A robot's swing drive needs a gear that passes a servo pinion's turn to the hollow input of a reducer. Heights are from the input's Ø76 shoulder. Above it stands a journal of Ø70.03 with a key 6 wide and 14 long, centred at 8 mm and 2.5 mm proud. A 70 x 86 x 8 bearing starts at 16 mm, with a 0.5 mm shim of Ø76 under its inner ring, which the gear must support. The pinion has 24 teeth of module 1.5 and 20°, lies 84 mm away and spans 0 to 12 mm. The housing is Ø186 inside, and a Ø106 boss hangs down to 16 mm. The gear turns in grease at up to 825 rpm and carries 37 N m at peak; 400 are needed a year.

The centre distance sets the teeth: 2 x 84 / 1.5 - 24 = 88. At peak they carry 37 / 0.066 = 560 N, which is light for a 12 mm face in case-hardened 16MnCr5.

The blank is turned, the keyway broached and the teeth hobbed before hardening; the bore is ground to Ø70 afterwards, for a light press on the journal. A wide ring goes slightly out of round in the quench, so each tooth is cut 0.08 mm thin.

A short hub rises to 15.5 mm to carry the shim, while the teeth end at 12 mm and stay 4 mm below the housing's boss. The hub is Ø84, which leaves 4 mm of steel outside the keyway's corners. It is also well below the teeth's root of Ø128, so the hob runs out freely.

The model, in build123d:

```python
"""Centre gear, about z. The input's Ø76 shoulder, on which it stands, lies at z = 74."""

import math
from typing import NamedTuple
from build123d import *

WRIST_ANGLE = 60
LEAD_IN = 0.5
DRILL_POINT = 140
JIG_DRILL_POINT = 118
SHIM = 0.5
PITCH = {3: 0.5, 4: 0.7, 5: 0.8, 6: 1, 8: 1.25, 10: 1.5, 12: 1.75, 25: 1.5, 32: 1.5}
BEARINGS = {"trunnion": (100, 125, 13), "wrist": (130, 146, 8), "flange": (90, 106, 8), "middle": (70, 86, 8), "inner": (60, 76, 8),
            "6002": (15, 32, 9), "NJ203": (17, 40, 12), "6203": (17, 40, 12)}  # bore, outside, width


class Key(NamedTuple):
    width: int
    height: int
    length: int
    in_shaft: float
    in_hub: float


class Reducer(NamedTuple):
    pilot: float
    flange_d: float
    flange: tuple  # from and to, above the carrier's face
    length: float
    carrier_d: float
    bore: float


WIDE_KEY = Key(6, 6, 14, 3.5, 2.8)
SWING_REDUCER = Reducer(182, 222, (22, 42), 68, 150, 60)
SPUR_MODULE, BEVEL_MODULE, PRESSURE_ANGLE, FACE_WIDTH = 1.5, 2.5, 20, 12
SOLID_BACKLASH, RING_BACKLASH = 0.04, 0.08  # off each tooth of a small solid gear, and of a ring or bevel gear, which the quench leaves less round
CENTRE_GEAR_TEETH = 88
SHAFT_GEAR_TEETH = 28
BEVEL_ADDENDUM, BEVEL_DEDENDUM, BEVEL_CONE = 2, 2.5, 90 - WRIST_ANGLE / 2  # stub teeth


def polygon(points):
    return Face(Wire.make_polygon(points))


def spun(profile, plane=Plane.XY):
    """A profile of (radius, height), revolved about the plane's normal."""
    return Solid.revolve(polygon([plane.from_local_coords((r, 0, z)) for r, z in profile]), 360, Axis(plane.origin, plane.z_dir))


def slab(x, y, z):
    """A block between pairs of coordinates."""
    (x0, x1), (y0, y1), (z0, z1) = sorted(x), sorted(y), sorted(z)
    return Solid.make_box(x1 - x0, y1 - y0, z1 - z0, Plane((x0, y0, z0)))


def polar(radius, angle, centre=(0, 0)):
    return centre[0] + radius * math.cos(math.radians(angle)), centre[1] + radius * math.sin(math.radians(angle))


def steps(start, *runs):
    """Points (radius, z) of runs (diameter, end), one after the other from z = start."""
    points = []
    for d, end in runs:
        points += [(d / 2, start), (d / 2, end)]
        start = end
    return points


class Turned(NamedTuple):
    """The half section of a round piece: its outside and its bore, both with z rising."""
    outside: list
    inside: list = []

    def points(self, lead_in=LEAD_IN):
        """The section with a lead-in on every square outside corner."""
        corners = [Vector(p) for p in self.outside + (self.inside or steps(self.outside[0][1], (0, self.outside[-1][1])))[::-1]]
        points = []
        for k, corner in enumerate(corners):
            a, b = corner - corners[k - 1], corners[(k + 1) % len(corners)] - corner
            broken = lead_in and corner.X > 0 and a.cross(b).Z > 0 and abs(a.dot(b)) < 1e-6 and min(a.length, b.length) > 3 * LEAD_IN + 0.1
            points += [corner - a.normalized() * lead_in, corner + b.normalized() * lead_in] if broken else [corner]
        return [(p.X, p.Y) for p in points]

    def sketch(self, lead_in=LEAD_IN):
        with BuildSketch(Plane.XZ) as section:
            Polygon(*self.points(lead_in), align=None)
        return section.sketch


class Seat(NamedTuple):
    """A stepped bore with a lead-in, sunk into the face that the plane looks out of: runs of (diameter, depth)."""
    plane: Plane
    runs: list
    spots: list = [(0, 0)]

    def section(self):
        r = self.runs[0][0] / 2
        return [(0, 0), (r + LEAD_IN, 0), *((x, -z) for x, z in steps(LEAD_IN, *self.runs)), (0, -self.runs[-1][1])]


class Holes(NamedTuple):
    """Drilled, tapped, reamed or flat-bottomed holes in the face that the plane looks out of; a "pin" hole is reamed to its floor through a jig."""
    plane: Plane
    spots: list
    d: float
    depth: float
    kind: str = "drill"

    def drill(self):
        """Diameter and depth of the drill that goes first."""
        if self.kind == "tap":
            return math.ceil(10 * (self.d - PITCH[self.d]) - 0.01) / 10, self.depth + 2 * PITCH[self.d]
        return {"ream": (self.d - 0.2, self.depth + 1), "pin": (self.d - 0.2, self.depth)}.get(self.kind, (self.d, self.depth))

    def point(self):
        return 0 if self.kind == "flat" else self.drill()[0] / 2 / math.tan(math.radians((JIG_DRILL_POINT if self.kind == "pin" else DRILL_POINT) / 2))

    def section(self):
        runs = dict.fromkeys([(self.d, self.depth), self.drill()])
        return [(0, 0), *((x, -z) for x, z in dict.fromkeys(steps(0, *runs))), (0, -self.drill()[1] - self.point())]


def machine(features):
    """Cuts seats and holes into the part that is being built."""
    for kind in (Seat, Holes):
        cutters = [f.plane.location * Pos(spot) * spun(f.section()) for f in features if isinstance(f, kind) for spot in f.spots]
        if cutters:
            add(cutters, mode=Mode.SUBTRACT)


def backlash(teeth):
    return RING_BACKLASH if teeth > SHAFT_GEAR_TEETH else SOLID_BACKLASH


def tooth_half_angle(module, teeth, radius):
    """Half the angle that an involute tooth spans at that radius."""
    pitch_r, pressure = module * teeth / 2, math.radians(PRESSURE_ANGLE)
    roll = math.acos(min(pitch_r * math.cos(pressure) / radius, 1))
    return math.degrees((math.pi * module / 2 - backlash(teeth)) / (2 * pitch_r) + math.tan(pressure) - pressure - math.tan(roll) + roll)


def tip_d(teeth):
    return SPUR_MODULE * (teeth + 2)


def spur_gaps(teeth, z):
    """All that lies outside the teeth of a spur gear that has a tooth on +x."""
    pitch_r = SPUR_MODULE * teeth / 2
    root, tip = pitch_r - 1.25 * SPUR_MODULE, pitch_r + 1.1 * SPUR_MODULE
    start = max(root, pitch_r * math.cos(math.radians(PRESSURE_ANGLE)))
    left, right = ([polar(r, 180 / teeth + side * (180 / teeth - tooth_half_angle(SPUR_MODULE, teeth, r))) for r in (root, start, pitch_r, tip)] for side in (-1, 1))
    floor = list(dict.fromkeys([left[1], left[0], right[0], right[1]]))
    gap = [Edge.make_three_point_arc(*left[:0:-1]), *map(Edge.make_line, floor, floor[1:]), Edge.make_three_point_arc(*right[1:]),
           Edge.make_line(right[-1], Vector(left[-1]).rotate(Axis.Z, 360 / teeth))]
    outline = Wire([edge.rotate(Axis.Z, 360 * k / teeth) for k in range(teeth) for edge in gap])
    return Pos(0, 0, z) * Face(Wire.make_circle(tip + 1), [outline])


def cone_distance(teeth):
    return BEVEL_MODULE * teeth / 2 / math.sin(math.radians(BEVEL_CONE))


def on_cone(distance, height):
    """Radius and z of a point that far along a bevel gear's pitch cone, and that high above it."""
    cone = math.radians(BEVEL_CONE)
    return distance * math.sin(cone) + height * math.cos(cone), distance * math.cos(cone) - height * math.sin(cone)


def bevel_flank(teeth, height):
    """The point of a gap's flank at the heel, for a gap on +x. All of the flank runs straight to the apex."""
    back_teeth = teeth / math.cos(math.radians(BEVEL_CONE))
    pitch_r = BEVEL_MODULE * back_teeth / 2
    along, aside = polar(pitch_r + height, 180 / back_teeth - tooth_half_angle(BEVEL_MODULE, back_teeth, pitch_r + height))
    radius, z = on_cone(cone_distance(teeth), along - pitch_r)
    return Vector(radius, aside, z)


def bevel_gaps(teeth, phase):
    """The gaps of a straight bevel gear; the first lies "phase" pitches from +x."""
    def outline(size):
        left = [bevel_flank(teeth, h) * size for h in (-BEVEL_DEDENDUM, 0, BEVEL_ADDENDUM + 0.3)]
        right = [Vector(p.X, -p.Y, p.Z) for p in left[::-1]]
        return Wire([Edge.make_three_point_arc(*left), Edge.make_line(left[-1], right[0]), Edge.make_three_point_arc(*right), Edge.make_line(right[-1], left[0])])
    gap = Solid.make_loft([outline(0.75), outline(1.1)], ruled=True)
    return [Rot(0, 0, 360 * (k + phase) / teeth) * gap for k in range(teeth)]


class KeySeat(NamedTuple):
    """A key on +x of a shaft (side -1: on -x), with its middle at z; a blind keyway begins at "start"."""
    d: float
    key: Key
    z: float
    side: int = 1
    start: float = -100

    def floor(self):
        return Plane((self.side * (self.d / 2 - self.key.in_shaft), 0, self.z), (0, 0, 1), (self.side, 0, 0))

    def sketch(self):
        with BuildSketch(self.floor()) as slot:
            SlotOverall(self.key.length, self.key.width)
        return slot.sketch

    def reach(self):
        return self.d / 2 + self.key.in_hub

    def keyway(self):
        return slab((0, self.side * self.reach()), (-self.key.width / 2, self.key.width / 2), (self.start, self.z + 100))


CENTRE_GEAR_Z = SWING_REDUCER.length + 6
SUN_BEARING_Z = CENTRE_GEAR_Z + FACE_WIDTH + 4


class Round(NamedTuple):
    """A turned piece and what is cut into it."""
    section: Turned
    cuts: list = []
    spur: tuple = ()  # teeth, z of their first face
    bevel: tuple = ()  # teeth, phase
    keyways: list = []
    key_seats: list = []


SUN_D = BEARINGS["middle"][0]
SUN_KEY = KeySeat(SUN_D, WIDE_KEY, CENTRE_GEAR_Z + 8)
CENTRE_HUB = (84, SUN_BEARING_Z - SHIM)  # a shim on it meets the bearing's inner ring
CENTRE_GEAR = Round(Turned(steps(CENTRE_GEAR_Z, (tip_d(CENTRE_GEAR_TEETH), CENTRE_GEAR_Z + FACE_WIDTH), CENTRE_HUB), steps(CENTRE_GEAR_Z, (SUN_D, CENTRE_HUB[1]))),
                    spur=(CENTRE_GEAR_TEETH, CENTRE_GEAR_Z), keyways=[SUN_KEY])
piece = CENTRE_GEAR

with BuildPart() as part:
    revolve(piece.section.sketch(), Axis.Z)
    if piece.spur:
        extrude(spur_gaps(*piece.spur), FACE_WIDTH, (0, 0, 1), mode=Mode.SUBTRACT)
    if piece.bevel:
        add(bevel_gaps(*piece.bevel), mode=Mode.SUBTRACT)
    for seat in piece.keyways:
        add(seat.keyway(), mode=Mode.SUBTRACT)
    for seat in piece.key_seats:
        extrude(seat.sketch(), seat.key.height, mode=Mode.SUBTRACT)
    machine(piece.cuts)

result = part.part
```
